- A lifting magnet is dragged over ground, gutters and twigs on a cord. This piece covers the knot and the eye so that they don't catch.
- Seat, and datum: the magnet's flat top, 25 mm across.
- In its centre stands a steel eye: a foot 8 mm across, and a ring 10.4 mm wide and 2.4 mm thick, whose top is 11.7 mm above the seat. A 3 mm cord is knotted through the ring and leaves straight up.
- The cord's pull goes through the eye, not through this piece.
- It is slid down the cord after the knot is tied, and then stays on.
- Wet ground, sunlight, knocks; 300,000 a year.

What snags is a step, so the boot is a cone that runs from the magnet's full 25 mm to 6.4 mm round the cord, 17 mm up. Its edge is flush with the magnet, and twigs slide off in either direction.

EPDM takes sunlight, water and knocks, and gives when it is hit. It is moulded over a core. The inside widens all the way down, so the core pulls out with no undercut.

The wall is mostly 1.6 to 2.1 mm, measured level. Inside, there is nearly 3 mm beside the ring at its widest, and nearly 7 mm before its flat sides, where the knot must lie. The hole at the top is 3.6 mm, so the boot slides down the 3 mm cord and lets it move without rubbing hard.

It is bonded to the magnet on a foot 1.7 mm wide. That is enough, since the cord's pull bypasses it.

The part in build123d (millimetres):

```python
"""Knot boot."""

from build123d import *

SIDE = Plane.XZ
MAGNET_D = 25
BOOT_H = 17


def turned(profile, mode=Mode.ADD):
    """A profile (radius, z) revolved about z."""
    with BuildSketch(SIDE) as half:
        Polygon(*profile, align=None)
    return revolve(half.sketch, Axis.Z, mode=mode)


with BuildPart() as boot:
    turned([(MAGNET_D / 2, 0), (MAGNET_D / 2 - 0.3, 2), (7.5, 11), (3.2, BOOT_H), (1.8, BOOT_H),
            (1.8, BOOT_H - 1), (6.1, 10.3), (MAGNET_D / 2 - 1.9, 1.7), (MAGNET_D / 2 - 1.7, 0)])

result = boot.part
```
